Behind each eye of a delivery robot's face sits a round LED board. We need the part that carries it on the back of the lens and keeps its light in.

Datum: the eye's centre on the lens's back face, with depth measured rearward.

- The board is 99 mm in diameter and 1.6 thick. Its front must sit 33 mm deep. It has two holes for 2.2 x 6.5 mm tapping screws, 45 mm left and right of centre.
- The lens holds two lit arcs, from 36 to 46 mm radius. They're parted left and right by gaps 16 mm high.
- The nose shell behind has a 100 mm hole.

Load is only the board's 25 g or so, plus driving vibration. The space is dry. With two eyes a robot, that's 80 a year.

The lit arcs reach 46 mm from the centre and the shell's hole allows 50. A tube of 99 mm outside diameter with a 2 mm wall fits between them: its inside radius is 47.5 mm, so it doesn't shade the arcs. It also matches the board's edge.

The tube is 33 mm long. Its front end is glued to the lens and the board closes its back.

Two bosses, 8.6 mm across and 9 mm long, take the screws in 1.7 mm pilot holes 7 mm deep. The screws reach 4.9 mm in. The bosses stand left and right, behind the gaps between the arcs, and stop 24 mm short of the lens, so they cast little shadow.

Powder-printed PA12 gives wall and bosses in one piece without tooling, and white nylon reflects the light forward.

The model, in OpenSCAD:

```openscad
// Eye tube.

$fn = 192;

GOGGLE_X = 362;
LENS_T = 3;
EYE_TUBE_D = 99;
EYE_BOARD_X = 326;
EYE_SCREW_R = 45;

EYE_HOLES = [for (a = [0, 180]) EYE_SCREW_R * [cos(a), sin(a)]];

length = GOGGLE_X - LENS_T - EYE_BOARD_X;
eps = 0.01;

module at_eye_holes() {
    for (p = EYE_HOLES)
        translate([p.x, p.y, -length])
            children();
}

// holds an eye's board behind the lens
module tube() {
    difference() {
        union() {
            translate([0, 0, -length])
                linear_extrude(length)
                    difference() {
                        circle(d = EYE_TUBE_D);
                        circle(r = EYE_TUBE_D / 2 - 2);
                    }
            at_eye_holes()
                cylinder(r = 4.3, h = 9);
        }
        at_eye_holes()
            translate([0, 0, -eps])
                cylinder(r = 0.85, h = 7 + eps);
    }
}

tube();
```
